Needed 3,000 times a year, this lever passes the squeeze of a tie tool's handle on to the block that pulls the band. In mm from its 6.9 mm post (x to the nose, y up), it carries 4 mm pins at (5.3, -22.8), pushed back by 940 N at 23° above the x axis, and at (5.6, -32.0), pulled forward by 690 N at 28° below it; both pins join plates 6.4 mm apart. It turns 11° in grease, and a return spring of 9 mm outside and 7 mm inside diameter presses on it at (-16.2, 13.7) with 20 to 33 N, down and back at 54° to the x axis, while a neighbour's boss of 4.5 mm radius stands in the same layer at (13.5, -14.5).

All interfaces lie in one plane, so a flat lever does the job. It is laser cut from tempered 42CrMo4 plate, and its three holes are reamed in a jig. At 6 mm thick it leaves 0.2 mm on each side between the link plates.

The leg bends most at the upper pin: 690 N on an 8.0 mm arm gives 5.5 N·m. There the leg is about 7.7 mm wide with a 4.1 mm hole in it, and the stress is about 110 MPa. Its front edge stays behind the neighbour's boss.

The spring needs a seat that cannot slip out from under it. A tongue reaches back to it and ends in a flat with a nub 3.5 mm high. The nub is as thick as the plate, so its width is kept to 3.2 mm at the root. Its diagonal is then 6.8 mm, which just enters the 7 mm spring.

CAD program (CadQuery, mm):

```python
"""Tension lever. Links join its foot to handle and block, and the return spring sits on its tongue"""

from math import cos, radians, sin
import cadquery as cq


def polar(radius, angle):
    return cq.Vector(radius * cos(radians(angle)), radius * sin(radians(angle)), 0)


TENSION_POST = cq.Vector(49.5, 53, 0)
SECOND_PIVOT = cq.Vector(63.5, 26.5, 0)
PULL_PIN = cq.Vector(63.5, 16.5, 0)
PULL_LINK, PULL_LINKS = 9.5, [(SECOND_PIVOT, 157), (PULL_PIN, 152)]  # from handle and block to the tension lever
PULL_RIVETS = [pin + polar(PULL_LINK, angle) for pin, angle in PULL_LINKS]
POST_HOLE = 7
PIN = 4
PLAY = 0.1
CORE = 3
GRIP = cq.Location((-59.5, 161, 0), (0, 0, 1), -36)
RETURN_AT, RETURN_FROM = 130.5, -21.7  # the return spring's seat, along and across GRIP's x axis


def outline(corners):
    """A sketch through corners (x, y, radius)."""
    points = [(x, y) for x, y, _ in corners]
    sketch = cq.Sketch().polygon([*points, points[0]])
    for x, y, radius in corners:
        if radius:
            sketch = sketch.vertices(cq.selectors.NearestToPointSelector((x, y, 0))).fillet(radius).reset()
    return sketch


def placed(place, corners):
    return [(*(place * cq.Location((x, y, 0))).toTuple()[0][:2], r) for x, y, r in corners]


upper, lower = (at - TENSION_POST for at in PULL_RIVETS)
tail = placed(
    cq.Location((-TENSION_POST.x, -TENSION_POST.y, 0)) * GRIP * cq.Location((RETURN_AT, RETURN_FROM, 0)),
    [(5, 0, 2), (1.6, 0, 0.3), (1.2, 3.5, 1), (-1.2, 3.5, 1), (-1.6, 0, 0.3), (-4, 0, 0.5), (-1.5, -3, 2)],
)
corners = [
    *tail, (-7.5, 3, 8), (-5.5, -5.5, 6), (1.5, -8, 4), (upper.x - 4, upper.y, 10),
    (lower.x - 3.7, lower.y - 3.6, 3.5), (lower.x + 3.7, lower.y - 3.6, 3.5),
    (upper.x + 3.7, upper.y + 2, 10), (7.3, -14, 10), (6.3, 6.5, 6.3), (-6, 6.5, 8),
]
lever = (
    cq.Workplane("XY")
    .placeSketch(outline(corners))
    .extrude(CORE, both=True)
    .pushPoints([(0, 0)])
    .circle(POST_HOLE / 2)
    .cutThruAll()
    .pushPoints([(upper.x, upper.y), (lower.x, lower.y)])
    .circle((PIN + PLAY) / 2)
    .cutThruAll()
)

result = lever
```
